- Guides the spring-loaded pin that locks a hose spool. 2,000 a year.
- Datum: midway between two M10 bolts, 50 mm apart up a flat, 38 mm wide frame leg. "Inboard" is toward the spool, across the leg.
- Pin: 8 mm rod, sliding across the leg, 12.5 mm above its face. Its outer end turns through a right angle into a 42 mm handle.
- Inside the guide, on the pin: a 2.5 mm cross pin, a 1.6 mm washer and a 13.5 mm spring, 27.9 mm long when locked. The spring pushes inboard, and the cross pin must stop the pin.
- Locked, the handle's centre is 31.5 mm outboard. It must also park, against the spring, at 45.5 mm, and be released by a twist.
- Load: 281 N across the pin, 43 mm inboard, mostly toward or away from the leg.
- Outdoors.

Two ears must hold the pin in line, so I fold both from one 3 mm S235 strip and drill them together after bending, at 8.3 mm. Their inner faces are 32 mm apart, exactly the cross pin, washer and locked spring. The inner ear stops the cross pin and the outer one backs the spring.

The outer ear bends over into a shelf, 23 mm above the leg. With the handle twisted flat, the pin slides in and the handle passes under the shelf. Pulled out and twisted upright, it rests in a shallow notch in the shelf's edge, held there by the spring.

The 281 N acts well inboard, so the inner ear takes about 490 N. That bends the base with 8.5 N m at the bolt line, where 53 mm of width remains beside the holes: 107 MPa. The ears taper from 34 mm at the root to 24 mm.

The base is a rounded strip, 25 mm wide, along the bolts. Zinc plating protects it.

CAD program (CadQuery, mm):

```python
"""Lock bracket. A base with two ears for the pin; the outer ear runs on as the rest that parks the handle."""

import cadquery as cq

FRAME_T = 3
FRAME_R = 3
M10_CLEAR = 11
LOCK_BOLTS = 50
LOCK_W, LOCK_BASE_W, LOCK_H = 38, 25, 23
EAR_ROOT_W, EAR_TOP_W, REST_W, REST_X, NOTCH = 34, 24, 27, 43, 1.5
PIN_HOLE = 8.3
PIN_H = 12.5
BEND_OUT = FRAME_R + FRAME_T
EAR_X = LOCK_W / 2 - FRAME_T

shelf = LOCK_W / 2 + FRAME_R

# Section of the bent sheet
sheet = (
    cq.Workplane("XZ")
    .moveTo(-LOCK_W / 2, LOCK_H - FRAME_T)
    .lineTo(-LOCK_W / 2, BEND_OUT)
    .tangentArcPoint((BEND_OUT, -BEND_OUT))
    .lineTo(LOCK_W / 2 - BEND_OUT, 0)
    .tangentArcPoint((BEND_OUT, BEND_OUT))
    .lineTo(LOCK_W / 2, LOCK_H - BEND_OUT)
    .tangentArcPoint((FRAME_R, FRAME_R))
    .lineTo(shelf + 1, LOCK_H - FRAME_T)
    .lineTo(shelf + 1, LOCK_H)
    .lineTo(shelf, LOCK_H)
    .tangentArcPoint((-BEND_OUT, -BEND_OUT))
    .lineTo(EAR_X, BEND_OUT)
    .tangentArcPoint((-FRAME_R, -FRAME_R))
    .lineTo(-EAR_X + FRAME_R, FRAME_T)
    .tangentArcPoint((-FRAME_R, FRAME_R))
    .lineTo(-EAR_X, LOCK_H - FRAME_T)
    .close()
    .extrude(EAR_ROOT_W / 2, both=True)
)

ear_outline = (
    cq.Workplane("YZ")
    .polyline([
        (-EAR_ROOT_W / 2, 0),
        (EAR_ROOT_W / 2, 0),
        (EAR_ROOT_W / 2, BEND_OUT),
        (EAR_TOP_W / 2, LOCK_H - BEND_OUT),
        (EAR_TOP_W / 2, LOCK_H),
        (-EAR_TOP_W / 2, LOCK_H),
        (-EAR_TOP_W / 2, LOCK_H - BEND_OUT),
        (-EAR_ROOT_W / 2, BEND_OUT),
    ])
    .close()
    .extrude(LOCK_W, both=True)
)

base = cq.Workplane("XY").slot2D(LOCK_BOLTS + LOCK_BASE_W, LOCK_BASE_W, 90).extrude(FRAME_T)

rest = (
    cq.Workplane("XY", origin=(0, 0, LOCK_H))
    .polyline([(shelf, -EAR_TOP_W / 2), (REST_X, -REST_W / 2), (REST_X, REST_W / 2), (shelf, EAR_TOP_W / 2)])
    .close()
    .extrude(-FRAME_T)
    .edges("|Z and >X")
    .fillet(4)
)
notch = (
    cq.Workplane("XY", origin=(REST_X - NOTCH + PIN_HOLE / 2, 0, 0))
    .circle(PIN_HOLE / 2)
    .extrude(LOCK_H + FRAME_T)
)

bracket = (
    sheet.intersect(ear_outline)
    .union(base)
    .union(rest.cut(notch))
    .copyWorkplane(cq.Workplane("XY", origin=(0, 0, LOCK_H)))
    .rarray(1, LOCK_BOLTS, 1, 2)
    .hole(M10_CLEAR)
    .copyWorkplane(cq.Workplane("YZ", origin=(REST_X, 0, PIN_H)))
    .hole(PIN_HOLE)
)

result = bracket
```
